- Stops an inset cabinet door in its shut position, just behind the front of its frame.
- Datum: the upright's side face (x = 0) and the closed door's inner face (y = 0).
- Mounts on the upright, a 16 mm board that runs back from the door, with two 3.5 × 13 pan-head screws, heads 6.6 across.
- The door's free edge is at x = 3.
- A self-adhesive rubber buffer, 8 across and 2 thick, sits between stop and door, wholly behind the door.
- Push: 100 N from a hand on the shut door, taken by the buffer.
- Must stay within x = 25, to leave the bay free for binders.
- Two per cabinet, 20,000 a year; indoors, in view when the door is open.

An angle does this with one bend. The short leg stands 16 out from the upright, with its face at y = 2, and gives the 8 mm buffer a seat centred at x = 11. The buffer then covers x = 7 to 15, all of it behind the door.

100 N there, 9 from the root of the leg, is 900 Nmm. In steel 20 wide and 2 thick that is 68 MPa, well below the yield of DC01.

The other leg runs 38 back along the upright, so the push presses its far end against the board. The screws, 16 and 30 from the heel, see a pull of about 45 N at most and share the 100 N in shear. The first hole is far enough back for the screw head to clear the bend.

It is stamped from strip, bent and zinc-plated. The exposed corners are cut off by 2 mm.

CAD program (OpenSCAD, mm):

```openscad
/*
Door stop.

The axes are not the brief's: z points out from the upright (the brief's x) and -x runs back from the door (the brief's y).
The origin is at the brief's x = 0, y = 2.
*/

$fn = 96;

stop_h = 20;
stop_l = 38;
stop_reach = 16;
stop_t = 2;
stop_corner = 2;
stop_holes = [16, 30];
stop_hole_d = 4;

eps = 0.01;

function arc(centre, r, from, to, steps = $fn / 4) =
    [for (i = [0:steps])
        let (a = from + (to - from) * i / steps)
        centre + r * [cos(a), sin(a)]];

// A bent angle with its heel at the origin: one leg lies along -x, the other stands up.
module angle(length, reach, width, t) {
    bend = [-2 * t, 2 * t];
    rotate([90, 0, 0])
        linear_extrude(width, center = true)
            polygon(concat(
                [[-length, 0]],
                arc(bend, 2 * t, -90, 0),
                [[0, reach], [-t, reach]],
                arc(bend, t, 0, -90),
                [[-length, t]]
            ));
}

// Cuts one top corner off the standing leg.
module corner_cut(reach, width, t, c) {
    translate([-t - eps, 0, 0])
        rotate([90, 0, 90])
            linear_extrude(t + 2 * eps)
                polygon([
                    [width / 2 - c - eps, reach + eps],
                    [width / 2 + eps, reach - c - eps],
                    [width / 2 + eps, reach + eps]
                ]);
}

difference() {
    angle(stop_l, stop_reach, stop_h, stop_t);

    for (side = [0, 1])
        mirror([0, side, 0])
            corner_cut(stop_reach, stop_h, stop_t, stop_corner);

    for (y = stop_holes)
        translate([-y, 0, -eps])
            cylinder(d = stop_hole_d, h = stop_t + 2 * eps);
}
```
